Each rotor arm of a 40 kg drone is a 38 mm carbon tube gripped at its root between two halves. This is the half below the tube. Measure from the tube's axis (z 0) and the clamp's middle, with x along the tube.

1. A centre plate lies beneath at z −22.5, with 3.4 mm countersunk holes at x ±30, y ±22.5.
2. The upper half has 3.4 mm through holes at the same places and 4.1 mm dowel holes at x 0, y ±22.5. Its joint face is at z +0.5, and the halves must not touch.
3. The rotor lifts 120 N at 691 mm from the clamp's middle. Landing reverses the load.
4. Room: x −43 to +37, 53.5 mm wide at the plate.
5. Inside a closed body, some damp. Low mass matters.
6. 1,200 a year.

Lift tips the tube, so it presses down at the inboard screw line and up at the outboard one. With the lines 60 mm apart, the inboard force is 120 × 661 / 60 = 1.3 kN. Only those two places need a full saddle. Each is 8 mm long, and the bearing pressure is 1322 / (8 × 38) = 4.3 MPa. The same load reversed on landing presses the outboard saddle down with 120 × 721 / 60 = 1442 N, or 4.7 MPa.

Between the saddles the block is milled through, leaving 2.5 mm cheeks that join them into one 68 × 52 mm frame. Two 6.6 mm bosses stay in the cheeks for the 4 mm dowels, which stop the halves sliding on each other when the arm bends.

The joint face stops 0.5 mm below the axis, so the halves keep a 1 mm gap and the screws squeeze the tube. M3 threads enter 9 mm from both faces: plate screws from below, clamp screws from above.

6061-T6 is ample at these stresses. It is anodised, since bare aluminium corrodes against carbon fibre in the damp. The pocket's 3.2 mm corners suit a 6 mm cutter.

The model, in OpenSCAD:

```openscad
// Lower clamp, drawn upside down: the tube's axis is at z 0, the joint face at z +0.5 and the plate's face at z +22.5. Half a turn about x brings it into place.

$fn = 96;
eps = 0.01;

TUBE_D = 38;
TAP_DRILL = 2.5;  // M3
CLAMP_H = 22.5;
CLAMP_W = 52;
CLAMP_T = 8;
CLAMP_GAP = 0.5;
CLAMP_HOLES = 22.5;
CLAMP_THREAD = 9;
CLAMP_SPAN = 60;
CLAMP_CHEEK = 2.5;
CLAMP_DOWEL = 4;  // the dowels carry the shear between the halves
CLAMP_DOWEL_L = 16;
CLAMP_BOSS = 6.6;
CORNER_R = 3.2;  // inside corners, by the 6 mm end mill that leaves them
CLAMP_L = CLAMP_SPAN + CLAMP_T;
SADDLE_SCREWS = [for (x = [-CLAMP_SPAN / 2, CLAMP_SPAN / 2], y = [-CLAMP_HOLES, CLAMP_HOLES]) [x, y]];
CLAMP_DOWELS = [[0, -CLAMP_HOLES], [0, CLAMP_HOLES]];
DOWEL_SEAT = CLAMP_DOWEL_L / 2 + 0.1 - CLAMP_GAP;
DOWEL_RUN_OUT = 1;

module clamp_window_sketch() {
    half = CLAMP_W / 2 - CLAMP_CHEEK;
    offset(r = CORNER_R) offset(delta = -CORNER_R)
        difference() {
            square([CLAMP_SPAN - CLAMP_T, 2 * half], center = true);
            for (p = CLAMP_DOWELS)
                translate(p) circle(d = CLAMP_BOSS);
        }
}

module saddle_screw_hole() {
    translate([0, 0, CLAMP_GAP - eps])
        cylinder(d = TAP_DRILL, h = CLAMP_H - CLAMP_GAP + 2 * eps);
    translate([0, 0, CLAMP_H - CLAMP_THREAD])
        cylinder(d = 3, h = CLAMP_THREAD + eps);
    translate([0, 0, CLAMP_GAP - eps])
        cylinder(d = 3, h = CLAMP_THREAD + eps);
}

module dowel_hole() {
    translate([0, 0, CLAMP_GAP - eps]) {
        cylinder(d = CLAMP_DOWEL, h = DOWEL_SEAT + eps);
        cylinder(r = CLAMP_DOWEL / 2 - 0.1, h = DOWEL_SEAT + DOWEL_RUN_OUT + eps);
    }
}

module clamp() {
    difference() {
        translate([0, 0, CLAMP_GAP])
            linear_extrude(height = CLAMP_H - CLAMP_GAP)
                difference() {
                    offset(r = 1) square([CLAMP_L - 2, CLAMP_W - 2], center = true);
                    clamp_window_sketch();
                }
        rotate([0, 90, 0])
            cylinder(d = TUBE_D, h = CLAMP_L + 2 * eps, center = true);
        for (p = SADDLE_SCREWS)
            translate(p) saddle_screw_hole();
        for (p = CLAMP_DOWELS)
            translate(p) dowel_hole();
    }
}

clamp();
```
